The last reduction before a servo's output needs a gear that is driven low and drives high. It turns on a fixed 1.2 mm pin, in grease, at under 250 rpm.

Heights are from the top of the pinion it rests on, on the same pin. The driver has 9 teeth, module 0.25, shift +0.5, stands 5.5 mm away and offers its teeth from -0.2 to 1.6 mm. Below it, a wheel's top face lies at -0.2 mm. The output wheel has 29 teeth, module 0.3, shift -0.5, stands 6.0 mm away on the other side and fills 1.55 to 4.55 mm. Under it runs its 2.6 mm spindle. A fixed ceiling lies at 4.65 mm. All teeth are 20°.

Torque reaches 0.13 N m at stall. Hobs finer than module 0.3 are not available. We build 50,000 servos a year, with one in each.

Centres and mates fix the teeth: 2 x 5.5 / 0.25 - 9 = 35 on the wheel, and 2 x 6 / 0.3 - 29 = 11 on the pinion. The wheel's tip radius is 4.5 mm, which clears the output spindle by 0.2 mm.

At stall the pinion carries 0.13 / 0.00165 = 79 N. Over a 3 mm face, with a form factor of 0.33, that is about 265 MPa, so it is 42CrMo4, hardened to 48 HRC. The wheel's module is too fine to hob. Metal injection moulding forms both sets of teeth in one piece, with no joint to slip.

With 0.05 mm of play below the gear, its wheel, 1.3 mm thick, stops 0.2 mm under the output wheel. The whole gear is 4.5 mm high, so its pinion covers the output's full face. The bore is reamed to 1.22 mm for a running fit.

The wheel below is only 0.25 mm away, so the gate breaks off inside a well 0.3 mm deep.

The part in build123d (millimetres):

```python
"""Third gear. Its underside is at z = 0, which is 0.05 mm above the top of the pinion below it."""

from math import acos, cos, pi, radians, sin, tan
from build123d import *

MESH_3 = (0.25, 9, 35)
MESH_4 = (0.3, 11, 29)
SHIFT = 0.5
BACKLASH = 0.015
TOPPED = 0.1  # modules taken off the pinions' tips, to leave them a land
MID_PIN_D = 1.2
BORE_PLAY = 0.02
BORE_CHAMFER = 0.1
MID_BORE = MID_PIN_D + BORE_PLAY
WHEEL_3_H = 1.3
GEAR_3_H = 4.5
GATE_R, GATE_WELL_D, GATE_WELL_DEPTH = 2.7, 1.6, 0.3  # a well under each moulded wheel takes the stub of its gate
ON_BASE = (Align.CENTER, Align.CENTER, Align.MIN)


def polar(r, angle):
    return r * cos(angle), r * sin(angle)


def tip_d(module, teeth, shift):
    return module * (teeth + 2 + 2 * shift - (2 * TOPPED if shift > 0 else 0))


def pinion(mesh):
    return mesh[0], mesh[1], SHIFT


def wheel(mesh):
    return mesh[0], mesh[2], -SHIFT


def toothed(module, teeth, shift, pressure_angle=20, thinned=BACKLASH, tip_room=0):
    """Outline of an involute spur gear with a tooth on +X and rounded roots."""
    alpha, pitch = radians(pressure_angle), 2 * pi / teeth
    tip = tip_d(module, teeth, shift) / 2 + tip_room
    root = module * (teeth / 2 + shift - 1.25) + tip_room
    heel = root + 0.25 * module
    base = module * teeth / 2 * cos(alpha)
    at_base = (module * (pi / 2 + 2 * shift * tan(alpha)) - thinned) / (module * teeth) + tan(alpha) - alpha
    start = max(base, heel)
    flank = []
    for share in (0, 0.15, 0.4, 0.7, 1):
        r = start + share * (tip - start)
        roll = acos(base / r)
        flank.append((r, at_base - tan(roll) + roll))
    foot, land = flank[0][1], flank[-1][1]
    with BuildSketch() as outline:
        with BuildLine():
            for k in range(teeth):
                a = k * pitch
                for side in (-1, 1):
                    Spline([polar(r, a + side * half) for r, half in flank])
                    if heel < base:
                        Line(polar(heel, a + side * foot), polar(base, a + side * foot))
                ThreePointArc(polar(tip, a - land), polar(tip, a), polar(tip, a + land))
                ThreePointArc(polar(heel, a + foot), polar(root, a + pitch / 2), polar(heel, a + pitch - foot))
        make_face()
    return outline.sketch


bore = MID_BORE
driven = MESH_3
driving = MESH_4
wheel_h = WHEEL_3_H
height = GEAR_3_H
bore = bore

with BuildPart() as gear:
    extrude(toothed(*wheel(driven)), wheel_h)
    extrude(toothed(*pinion(driving)), height)
    with Locations(Plane.YX):
        CounterSinkHole(bore / 2, bore / 2 + BORE_CHAMFER, counter_sink_angle=90)
    with Locations((GATE_R, 0)):
        Cylinder(GATE_WELL_D / 2, GATE_WELL_DEPTH, align=ON_BASE, mode=Mode.SUBTRACT)

result = gear.part
```
